Design the hinge-side upright of a glazed guard door. The leaf is 1984 mm high and 30 mm thick and weighs about 45 kg, with its centre some 400 mm from the hinge line. Two bought hinges lie on the outer face, centred 292 and 1692 mm above the leaf's foot; each has two M6 threads 20 mm apart, one above the other. The glass is clamped in a frame that is held only at the door's uprights, by M5 screws 142, 992 and 1842 mm up, 23 mm behind the outer face. Cross rails, 30 mm square, meet the upright at top and bottom. The hinges must not come off this upright from outside while the door is shut. 20 a year.

The door pulls on its hinges with 45 x 9.81 x 0.4 / 1.4 = 126 N, so the screws decide the tube, not the load. I take 30 x 30 x 3 mm square tube. The glass hangs on M5 threads in the wall, and 3 mm gives each nearly four turns; 2 mm would give two and a half.

The hinge screws sit inside the tube. Each passes through a 13 mm hole in the inner wall and bears on the outer wall, with its thread in the hinge. From outside this tube shows no head to turn, and the outer face stays clean. With holes 20 mm apart, 7 mm of wall remain between them. The tube is sawn to 1984 mm, drilled in a jig so hinge and glass heights agree, and painted after the leaf is welded.

The model, in OpenSCAD:

```openscad
// Door hinge stile. It lies along x, with its foot at x = 0; the door's outer face is at +y, and the glass at -z.

$fn = 96;
eps = 0.5;

EDGE_BREAK = 0.3;  // cut plates and sawn tubes are dressed by hand before they are painted: the chamfer
PANE_T = 8;  // laminated
FRAME_T = 3;
FRAME_LEG = 16;
DOOR_H = 2000;
DOOR_GAP = 8;
LEAF = 30;  // tube of the door and the gates
SIDES = [-1, 1];

// tube
wall = 3;
r = 4;

HINGE_HEIGHTS = [300, DOOR_H - 300];
LEAF_H = DOOR_H - 2 * DOOR_GAP;
LEAF_GLASS = FRAME_T + PANE_T / 2;  // the middle of the glass, from the outside of a leaf
THREE = [-850, 0, 850];  // screws, from the middle of an edge

// screws
pane_thread = 5;
flap_clearance = 6.6;
flap_apart = 20;
way_in = 10 + 3;  // for the head and the key


// Puts its children at the centres of a square tube's corner radii.
module corners(w, r) {
    for (x = SIDES, y = SIDES)
        translate([x * (w / 2 - r), y * (w / 2 - r), 0])
            children();
}

// A square bar with rounded corners, chamfered all round its two end faces.
module bar(w, r, length, c) {
    hull()
        corners(w, r) {
            cylinder(h = length, r = r - c);
            translate([0, 0, c])
                cylinder(h = length - 2 * c, r = r);
        }
}

// The chamfer round the mouth of the tube's inside, at z = 0.
module mouth(w, r, c) {
    hull()
        corners(w, r)
            translate([0, 0, -eps])
                cylinder(h = c + eps, r1 = r + c + eps, r2 = r);
}

module tube(w, wall, r, length) {
    inside = w - 2 * wall;
    difference() {
        bar(w, r, length, EDGE_BREAK);
        translate([0, 0, -eps])
            hull()
                corners(inside, r - wall)
                    cylinder(h = length + 2 * eps, r = r - wall);
        mouth(inside, r - wall, EDGE_BREAK);
        translate([0, 0, length])
            mirror([0, 0, 1])
                mouth(inside, r - wall, EDGE_BREAK);
    }
}

// A drilled hole toward -z; sink is a countersink's diameter.
module drill(d, depth, sink = 0) {
    rim = sink > 0
        ? [[sink / 2 + eps, eps], [d / 2, (d - sink) / 2]]
        : [[d / 2, eps]];
    rotate_extrude()
        polygon(concat([[0, eps]], rim, [[d / 2, -depth - eps], [0, -depth - eps]]));
}


difference() {
    rotate([90, 0, 90])
        tube(LEAF, wall, r, LEAF_H);

    // Threads are drawn at their major diameter
    for (x = THREE)
        translate([LEAF_H / 2 + x, LEAF / 2 - LEAF_GLASS - FRAME_LEG, -LEAF / 2])
            rotate([180, 0, 0])
                drill(pane_thread, wall);

    // A hole for the head and the key in the tube's inner wall, its rim broken,
    // and one for the shank in the outer wall, which the head bears on.
    for (z = HINGE_HEIGHTS, s = SIDES)
        translate([z - DOOR_GAP + s * flap_apart / 2, 0, 0]) {
            translate([0, -LEAF / 2, 0])
                rotate([90, 0, 0])
                    drill(way_in, wall, way_in + 2 * EDGE_BREAK);
            translate([0, LEAF / 2 - wall, 0])
                rotate([90, 0, 0])
                    drill(flap_clearance, wall);
        }
}
```
